Design the fixed foot of a six-axis welding robot. Heights count from its underside, positions from the vertical waist axis. It bolts to a steel table with four M16 screws on a 290 mm square. At 245 mm it carries the waist reducer: a 100 mm pilot 5 mm long, eight M10 screws on a 135 mm circle, and a 64 mm cable way through the middle. A stop post stands in front on a face 225 mm high, held by two M8 screws 133 mm forward and 68 mm apart. Two cable sockets come on a 108 x 252 mm plate in the rear wall, and their cables need a loose turn inside. Six M5 screws hold the plate, whose middle is 135 mm high. A battery box sits on the left wall, 120 mm high and 50 mm behind the axis, on two M4 screws 96 mm apart with a 9 mm hole for its lead between them. A plastic guard is held on the foot by two M6 screws 154 mm forward and 204 mm apart. The waist gives 1,225 N m of torque, the arm about 1,900 N m of tilt; the post takes 8.5 kN. Sixty a year.

A hollow pedestal suits both jobs, carrying the arm and housing the cables. Sand-cast iron gives that shape in one piece over one core, and its weight does no harm in a part that never moves. Walls are 7 mm with 1.5 degrees of draft.

The foot is 340 mm square and 25 mm high. Its underside is relieved by 5 mm between the corners, so it bears next to the screws and less is milled. Tilt loads an M16 most when the arm points over a corner, with 1,900 / (1.41 x 0.29) = 4.6 kN; the heads sink into the foot over 8 mm of iron.

The deck under the reducer is 21 mm thick, enough for through threads in M10. Below the stop's face the core is cut back, which leaves about 38 mm of iron under the M8 screws. A 72 x 232 mm window in the rear wall lets the sockets in. Sole, reducer face and stop ledge are milled; the side holes are drilled in a jig.

The part in CadQuery (millimetres):

```python
"""Base."""

import math
import cadquery as cq

PITCH = {6: 1.0, 8: 1.25}
CLEARANCE = {16: 17.5}
COUNTERBORE = {16: 26}
DRAFT = 1.5  # of all castings
LEAD = 0.5  # lead-in chamfer of seats and shaft ends


def sin(angle):
    return math.sin(math.radians(angle))


def cos(angle):
    return math.cos(math.radians(angle))


def outline(points, corner):
    """A closed outline with rounded corners."""
    return cq.Sketch().polygon([*points, points[0]]).vertices().fillet(corner)


def turned(profile):
    """A profile of (diameter, z) revolved about the z axis."""
    points = [(d / 2, z) for d, z in profile]
    return cq.Workplane("XZ").polyline(points).close().revolve(360, (0, 0, 0), (0, 1, 0))


def tapped_hole(size, depth):
    """A blind thread from z = 0, with its drilled run-out and point."""
    core, floor = size - PITCH[size], depth + 2 * PITCH[size]
    return turned([(0, 0), (size, 0), (size, -depth), (core, -depth), (core, -floor), (0, -floor - 0.182 * core)])


FOOT, FOOT_H, FOOT_BOLTS = 340, 25, 290  # the arm's foot: four M16 on a square
PEDESTAL_BACK, PEDESTAL_SIDE, PEDESTAL_TOP, BASE_WALL = -126, 152, 205, 7
PEDESTAL = [(PEDESTAL_BACK, -PEDESTAL_SIDE), (108, -PEDESTAL_SIDE), (154, -55), (154, 55), (108, PEDESTAL_SIDE), (PEDESTAL_BACK, PEDESTAL_SIDE)]
BASE_ROOM = [(x - math.copysign(BASE_WALL, x), y - math.copysign(BASE_WALL, y) * (abs(y) > 100)) for x, y in PEDESTAL]
DECK, DECK_UNDER, LEDGE = 245, 224, 225  # the reducer's face, the roof under it, the stop's face
NECK_D = 222
J1_PILOT = 100
J1_SLEEVE = 64
CONNECTOR_PLATE = cq.Plane(
    origin=(PEDESTAL_BACK + 110 * sin(DRAFT), 0, FOOT_H + 110 * cos(DRAFT)),
    xDir=(sin(DRAFT), 0, cos(DRAFT)),  # x runs up the rear wall
    normal=(-cos(DRAFT), 0, sin(DRAFT)),
)
BASE_WINDOW = (36, 116)
BATTERY = cq.Plane(
    origin=(-50, PEDESTAL_SIDE - 95 * sin(DRAFT), FOOT_H + 95 * cos(DRAFT)),
    xDir=(1, 0, 0),
    normal=(0, cos(DRAFT), sin(DRAFT)),  # y runs down the left wall
)


def base_blank():
    """The base as cast, without its room."""
    foot = cq.Sketch().rect(FOOT, FOOT).vertices().chamfer(12)
    pedestal = outline(PEDESTAL, 16)
    on_foot = cq.Workplane("XY", origin=(0, 0, FOOT_H))
    blank = (
        cq.Workplane("XY")
        .placeSketch(foot)
        .extrude(FOOT_H, taper=DRAFT)
        .union(on_foot.placeSketch(pedestal).extrude(PEDESTAL_TOP - FOOT_H, taper=DRAFT))
        .edges(cq.selectors.BoxSelector((-160, -160, FOOT_H - 1), (160, 160, FOOT_H + 1)))
        .fillet(2.5)
    )
    roof = (
        cq.Workplane("XY", origin=(0, 0, FOOT_H))
        .placeSketch(pedestal)
        .extrude(DECK - FOOT_H, taper=DRAFT)
        .intersect(turned([(0, PEDESTAL_TOP - 10), (400, PEDESTAL_TOP - 10), (NECK_D + 4, DECK), (0, DECK)]))
    )
    stop = (
        cq.Workplane("XY", origin=(0, 0, PEDESTAL_TOP))
        .placeSketch(outline([(100, -44), (148, -44), (148, 44), (100, 44)], 6))
        .extrude(DECK - PEDESTAL_TOP, taper=DRAFT)
    )
    return blank.union(roof).union(stop)


def base_room():
    room_outline = outline(BASE_ROOM, 10)
    ceiling = (
        turned([(0, -FOOT_H), (380, -FOOT_H), (380, PEDESTAL_TOP - 16), (NECK_D - 16, DECK_UNDER), (0, DECK_UNDER)])
        .edges(">Z")
        .fillet(12)
    )
    lower = cq.Workplane("XY", origin=(0, 0, -FOOT_H)).placeSketch(room_outline).extrude(2 * FOOT_H)
    room = (
        cq.Workplane("XY", origin=(0, 0, FOOT_H))
        .placeSketch(room_outline)
        .extrude(DECK_UNDER - FOOT_H, taper=DRAFT)
        .union(lower)
        .intersect(ceiling)
        .edges("%HYPERBOLA or %BSPLINE")
        .fillet(6)
    )
    # metal under the stop
    under_stop = (
        cq.Workplane("XZ", origin=(0, 46, 0))
        .polyline([(112, DECK), (112, 200), (160, 170), (160, DECK)])
        .close()
        .extrude(92)
        .edges(cq.selectors.NearestToPointSelector((112, 0, 200)))
        .fillet(8)
    )
    window = (
        cq.Workplane(CONNECTOR_PLATE)
        .workplane(offset=-20)
        .placeSketch(cq.Sketch().rect(2 * BASE_WINDOW[0], 2 * BASE_WINDOW[1]).vertices().fillet(12))
        .extrude(21)
    )
    return room.cut(under_stop).union(window)


base = base_blank().cut(base_room())
base = base.cut(cq.Workplane("XY").box(56, 220, DECK - LEDGE, centered=False).translate((114, -110, LEDGE)))

# reliefs between the four pads
for x, y in ((FOOT / 2, 0), (-FOOT / 2, 0), (0, FOOT / 2), (0, -FOOT / 2)):
    base = base.cut(cq.Workplane("XY", origin=(x, y, 0)).rect(160, 160).extrude(5).edges("|Z").fillet(12))

# the reducer's seat, the sleeve and the reducer's M10 threads
pilot = turned([(0, -6), (J1_PILOT, -6), (J1_PILOT, -LEAD), (J1_PILOT + 2 * LEAD, 0), (0, 0)])
base = base.cut(pilot.translate((0, 0, DECK)))
deck = cq.Workplane("XY", origin=(0, 0, DECK))
base = base.cut(deck.circle(J1_SLEEVE / 2).extrude(200 - DECK))
deck = cq.Workplane("XY", origin=(0, 0, DECK))
base = base.cut(deck.polarArray(135 / 2, 22.5, 360, 8).circle(10 / 2).extrude(DECK_UNDER - DECK))

# the stop's M8 threads
STOP_H = 31
for y in (-34, 34):
    base = base.cut(tapped_hole(8, 45 - STOP_H + 1.5 * PITCH[8]).translate((133, y, LEDGE)))

# the foot's M16 bolts, heads sunk
foot_holes = cq.Workplane("XY").rarray(FOOT_BOLTS, FOOT_BOLTS, 2, 2).circle(CLEARANCE[16] / 2).extrude(8)
foot_heads = (
    cq.Workplane("XY", origin=(0, 0, 8))
    .rarray(FOOT_BOLTS, FOOT_BOLTS, 2, 2)
    .circle(COUNTERBORE[16] / 2)
    .extrude(FOOT_H)
)
base = base.cut(foot_holes).cut(foot_heads)

# the guard's M6 threads
for y in (-102, 102):
    base = base.cut(tapped_hole(6, 16 - 6 + 1.5 * PITCH[6]).translate((154, y, FOOT_H)))

# threads of the connector plate and the battery, and the battery's cable hole
base = base.cut(cq.Workplane(CONNECTOR_PLATE).rarray(90, 105, 2, 3).circle(5 / 2).extrude(-BASE_WALL - 1))
base = base.cut(cq.Workplane(BATTERY).pushPoints([(-48, 0), (48, 0)]).circle(4 / 2).extrude(-BASE_WALL - 1))
base = base.cut(cq.Workplane(BATTERY).circle(9 / 2).extrude(-BASE_WALL - 1))

result = base
```
